Each end of a robot's lower arm has a round pocket with the screws that hold a reducer. Please design the lid that closes it; the same lid must serve both ends, so we need 800 a year.

The datum is the seat round the pocket. The pocket is 146 mm across. The seat lies in a recess of 168 mm and has four M4 threads on a 156 mm circle. On the half toward the arm's tip it is 3 mm below the surrounding face; toward the arm's middle the wall of the recess rises to about 42 mm at one end and 51 mm at the other. At the tighter end the screw heads inside come to 1 mm below the seat.

The lid keeps dust and fingers out and carries no load. Fitters take it off to reach the screws and a grease plug. The arm is painted, and the hall is dry.

With only 1 mm over the screw heads, the lid has to be flat, with no dish or rib on the inside. A plain disc of DC01 sheet does it. It is 2 mm thick, so it stays below the surrounding face even where the recess is only 3 mm deep, and only the button heads stand out slightly there. Beside the high wall the screws need a straight hex driver.

The diameter of 166 leaves 1 mm all round in the recess and gives a 10 mm rim on the seat. The four 4.5 mm holes sit in the middle of that rim, at equal spacing, so the lid fits in any of four positions and at either end.

I have it laser cut, since 800 a year of such a simple blank does not need a press tool. Tumbling takes off the sharp edges, and powder coat protects it.

CAD program (CadQuery, mm):

```python
"""Hub cover."""

import cadquery as cq

CLEARANCE = {3: 3.4, 4: 4.5, 5: 5.5, 6: 6.6, 8: 9, 10: 11, 12: 13.5, 14: 15.5, 16: 18}

HUB_COVER_D = 166
HUB_BOLTS = (156 / 2, 45, 360, 4)  # radius, start angle, angle, count
COVER_T = 2

cover = (
    cq.Workplane("XY")
    .circle(HUB_COVER_D / 2)
    .extrude(COVER_T)
    .faces(">Z")
    .workplane(origin=(0, 0, COVER_T))
    .polarArray(*HUB_BOLTS)
    .hole(CLEARANCE[4])
)

result = cover
```
